At the end of a jump, a small robot's leg must be braked softly at the ankle. This stop sits in the shank's fork and is struck by the link that turns there.

From the ankle pin, x along the shank and y toward the stop's seat:
- Seat: flat at y 1 from x 4.5 to 9.5, and 2.6 mm wide between corner radii of 0.7 mm. The stop is glued to it. The slot is 4 mm wide and ends at x 10.2. Toward -y it is open.
- Striking link: 3.6 mm thick, with a straight edge 2.25 mm from the pin's centre. First contact should come 5° before the end of its stroke. The edge then passes through (4.5, -1.6) and (6, -3.3), and goes on turning toward the seat.

The leg brings up to 0.2 J, shared with a second stop at the hip. There may be traces of grease. Quantity: 10 a year.

First contact fixes the striking face: it is cut at 48° along the link's edge as it lies 5° before the end. The link then meets a face and not a point, and sinks in further as it rolls over the tip.

The block runs from x 4.5 to 9.5 and from the seat to y -3.3, so there are 4.3 mm of rubber to squeeze. Rubber gives only if it can bulge. At 2.5 mm thick in a 4 mm slot it has 0.75 mm free at each side, and 0.7 mm at the slot's end, less only in the rounded corners at the seat.

NBR stands the grease. At 70 Shore A it is firm enough for so small a block; how far the leg overruns is to be tested.

All the shape is in one flat outline, so a laser cuts it from 2.5 mm sheet, with no mould.

CAD program (CadQuery, mm):

```python
"""Ankle bumper."""

import math
import cadquery as cq


def polar(radius, angle, origin=(0, 0)):
    return (origin[0] + radius * math.cos(math.radians(angle)), origin[1] + radius * math.sin(math.radians(angle)))


CURVED_L = 40
THIGH_ANGLE, CROUCH_ANGLE = 37, -2.5  # degrees above level in the crouch, with the leg folded: the line through the striking link's two pivots, and the shank
LINK_W = 4.5
BUMPER_TOUCH = 97  # degrees from the crouch: from here on the bumpers brake the leg
ANKLE_BUMPER = ((4.5, 9.5), (1, -3.3), 2.5)
BOW_RISE = 13
BOW_ANGLE = 15
BOW_RUN = 26
CURVED_END = polar(CURVED_L, THIGH_ANGLE)
BOW_NECK = polar(BOW_RUN, BOW_ANGLE, (0, BOW_RISE))
NECK_ANGLE = math.degrees(math.atan2(CURVED_END[1] - BOW_NECK[1], CURVED_END[0] - BOW_NECK[0]))


def bumper_block(xs, ys, thickness):
    """Rubber of 70 Shore A. The striking link meets its slanted face first, and rolls on over its tip."""
    wedge, (near, far), (seat, tip) = math.radians(180 + CROUCH_ANGLE - BUMPER_TOUCH - NECK_ANGLE), xs, ys
    face = LINK_W / 2 / math.cos(wedge) - near * math.tan(wedge)
    return (
        cq.Workplane("XY")
        .polyline([(near, seat), (near, face), (near + (face - tip) / math.tan(wedge), tip), (far, tip), (far, seat)])
        .close()
        .extrude(thickness / 2, both=True)
    )


result = bumper_block(*ANKLE_BUMPER)
```
